Four equal supports hold the top plate of a robot's tower 227 mm above its deck plate. They stand at the corners of a rectangle of 306 x 150 mm, where both plates have 6.6 mm holes; the deck plate is 6 mm thick and the top plate 8 mm. Camera head, scanner and plate weigh 14 kg, and jolts in transport reach 3 g sideways. The cameras work at high zoom, so the top should hardly sway. It is dry inside the tower. With 100 robots a year, 400 are needed.

A sideways jolt of 3 g on 14 kg is 412 N, or 103 N for each support. Clamped flat at both ends, a post bends into an S, with 103 N x 113 mm = 11.6 N m at its ends.

A plain 20 mm bar of 6061-T6 takes that at 15 MPa and gives way by 0.19 mm. Strength would allow a thinner bar, but the sway grows with the fourth power as the diameter shrinks, and the broad end faces are what clamps the post upright.

Bright bar needs no work on its outside. It is sawn, then each end is faced to length, chamfered by 0.5 mm and tapped M6, 17 mm deep. An M6 x 20 screw reaches 14 mm into the post through the deck plate and 12 mm through the top plate, so one screw length serves both ends, and the post can stand either way up.

CAD program (CadQuery, mm):

```python
"""Tower post."""

import cadquery as cq

WALL = 3
DECK_Z = 400
PLATE = 6
DECK_PLATE_Z = DECK_Z - WALL - PLATE
TOWER_PLATE_Z = 624
POST_D, POST_THREAD = 20, (6, 17)
PITCH = {3: 0.5, 4: 0.7, 5: 0.8, 6: 1, 8: 1.25, 10: 1.5, 12: 1.75}
TAP_DRILL = {3: 2.5, 4: 3.3, 5: 4.2, 6: 5, 8: 6.8}
LEAD_IN = 0.5


def tap(body, face, d, depth):
    """Blind threads; the core hole runs three pitches deeper."""
    return (
        body.faces(face).workplane(origin=(0, 0, 0)).hole(d, depth)
        .faces(face).workplane(origin=(0, 0, 0)).hole(TAP_DRILL[d], depth + 3 * PITCH[d])
    )


TOWER_POST_L = TOWER_PLATE_Z - DECK_PLATE_Z - PLATE


def tapped_rod(d, length, thread, depth):
    rod = cq.Workplane("XY").circle(d / 2).extrude(length).faces("<Z or >Z").edges().chamfer(LEAD_IN)
    for end in (">Z", "<Z"):
        rod = tap(rod, end, thread, depth)
    return rod


result = tapped_rod(POST_D, TOWER_POST_L, *POST_THREAD)
```
